A spring plunger carries a vacuum cup on a take-out robot, and this part guides its steel rod at the lower end of an aluminium sleeve. Measured up from that end, the sleeve has a Ø8 H7 seat 4 mm deep, and a second guide holds the rod's stem from 19 to 21.2 mm. The rod is Ø6.38 mm here, reaches at least 3 mm into the sleeve and slides 9 mm; at the top of its stroke its Ø8.5 mm foot stops against this part's lower end, level with the sleeve's. A spring of up to Ø6.4 mm follows the rod and must run free. The cup pulls sideways with 2.2 N, 40 mm below the sleeve. Pressing in and the clamp round the sleeve may together close the guide by an estimated 0.09 mm. The yearly need is 1,200.

The side pull levers on the rod, so this guide carries about 2.2 × 60 / 18.6 = 7.1 N. Over 6.38 × 3 mm that is 0.4 MPa, which is light for phosphor bronze on steel.

The bore is set by what is left after fitting. At Ø6.5 mm it starts with 0.12 mm of play on the rod, and 0.03 mm remains if it closes by the full 0.09 mm. The spring also passes.

The outside is Ø8.03 mm, a light press in the seat. The 4 mm length fills the seat, so the end lies flush and the rod's foot can stop on it. A 0.3 mm chamfer outside leads the bush into the sleeve, and another in the bore's lower mouth leads the rod in. It is turned and reamed from bar.

The model, in FreeCAD:

```python
"""Lower bush."""

import FreeCAD as App
import Part
from FreeCAD import Vector

PRESS = 0.03  # goes onto a shaft that is pressed in
ROD_D = 6.5
LOWER_BUSH_D = 8
LOWER_BUSH_L = 4
BUSH_LEAD_IN = 0.3


def half_section(points):
    """The half section of a round piece, from (diameter, z) corners."""
    corners = [Vector(d / 2, 0, z) for d, z in points]
    return Part.Face(Part.makePolygon(corners + corners[:1]))


def step(d, z0, z1, start=0, end=0):
    """The corners of one diameter from z0 to z1, with a chamfer at either end (negative in a bore)."""
    first = [(d - 2 * start, z0), (d, z0 + abs(start))] if start else [(d, z0)]
    return first + ([(d, z1 - abs(end)), (d - 2 * end, z1)] if end else [(d, z1)])


def bush_section(bore, d, length):
    return step(d + PRESS, 0, length, end=BUSH_LEAD_IN), step(bore, 0, length, start=-BUSH_LEAD_IN)


outside, inside = bush_section(ROD_D, LOWER_BUSH_D, LOWER_BUSH_L)
bush = half_section(outside + inside[::-1]).revolve(Vector(0, 0, 0), Vector(0, 0, 1), 360)

result = bush
Part.show(result)
```
